A lifting carriage runs up and down between two steel channels on the back of a trolley tug. Rollers take the fore-and-aft load. Four sliding pieces, two on each side, must take the sideways load and stop the carriage from rolling over.

- Each sits on the outer face of a carriage cheek. Measured from that face, the channel's web is 27 mm away.
- The channel's track is 47.5 mm wide, centred on the piece.
- The cheek is 20 mm thick, with an M8 thread through it at the piece's centre.
- The rollers, which are cam followers 47 mm in diameter, sit on the same face, one centred 45 mm below the lower piece's centre and one 77 mm below the upper piece's. Their steel ends stand 25.6 mm out from it.
- Worst side load on one piece: 4.9 kN, from a 3.9 kN sideways push at the jaw.
- Stroke 125 mm at 25 mm/s, on a steel web, without regular greasing.
- 480 a year.

This is a dry sliding pad, so I turn it from acetal rod: it slides on steel without grease and wears instead of the channel.

The length is 26.7 mm, which leaves 0.3 mm to the web. At 30 mm diameter it stands free in the 47.5 mm track.

A bought M8 shoulder screw, its shoulder 10 mm in diameter and 16 mm long, passes through a 10.1 mm bore of the same length. The screw tightens against the cheek and keeps the plastic without squeezing it. Its 7 mm high head sits in a 17 mm counterbore, 3.7 mm below the sliding face. The rollers' ends would meet the web first: they lie only 1.1 mm below the sliding face, and the carriage's tilt in its play uses up part of that. So the pucks must be changed once they have worn 0.4 mm, to 26.3 mm long.

The sliding face is a ring from 17 to 27 mm diameter, 346 mm². At 4.9 kN it bears 14 MPa, acceptable for a short, slow stroke. Its outer edge has a 1.5 mm chamfer.

The model, in build123d:

```python
"""Side puck. Slides on a guide's web, and takes the side load and roll that the followers can't. A shoulder screw keeps it without squeezing it."""

import math
from build123d import *

GUIDE = (70, 35, 12)
GUIDE_X = 109
CHEEK_X = 50
CHEEK_T = 20
PUCK_D = 30
PUCK_PLAY = 0.3
PUCK_GRIP = 16


def outline(*corners):
    """A face through corners (x, y), or (x, y, radius) where the corner is rounded."""
    points, spans = [Vector(c[0], c[1]) for c in corners], []
    for k, (c, p) in enumerate(zip(corners, points)):
        a, b = (points[k - 1] - p).normalized(), (points[(k + 1) % len(points)] - p).normalized()
        r, half = c[2] if len(c) > 2 else 0, math.radians(a.get_angle(b)) / 2
        spans.append((p + a * (r / math.tan(half)), p + (a + b).normalized() * (r / math.sin(half) - r), p + b * (r / math.tan(half))) if r else (p,))
    edges = []
    for span, following in zip(spans, spans[1:] + spans[:1]):
        if len(span) == 3:
            edges.append(Edge.make_three_point_arc(*span))
        if (following[0] - span[-1]).length > 1e-6:
            edges.append(Edge.make_line(span[-1], following[0]))
    face = Face(Wire(edges))
    return face if face.normal_at().Z > 0 else -face


PUCK_L = GUIDE_X - GUIDE[2] - CHEEK_X - CHEEK_T - PUCK_PLAY
SIDE_PUCK = [(PUCK_D / 2 - 0.5, 0), (PUCK_D / 2, 0.5), (PUCK_D / 2, PUCK_L - 1.5), (PUCK_D / 2 - 1.5, PUCK_L), (8.5, PUCK_L), (8.5, PUCK_GRIP),
             (5.05, PUCK_GRIP), (5.05, 0)]
profile = SIDE_PUCK

with BuildPart() as piece:
    with BuildSketch(Plane.XZ):
        add(outline(*profile))
    revolve(axis=Axis.Z)

result = piece.part
```
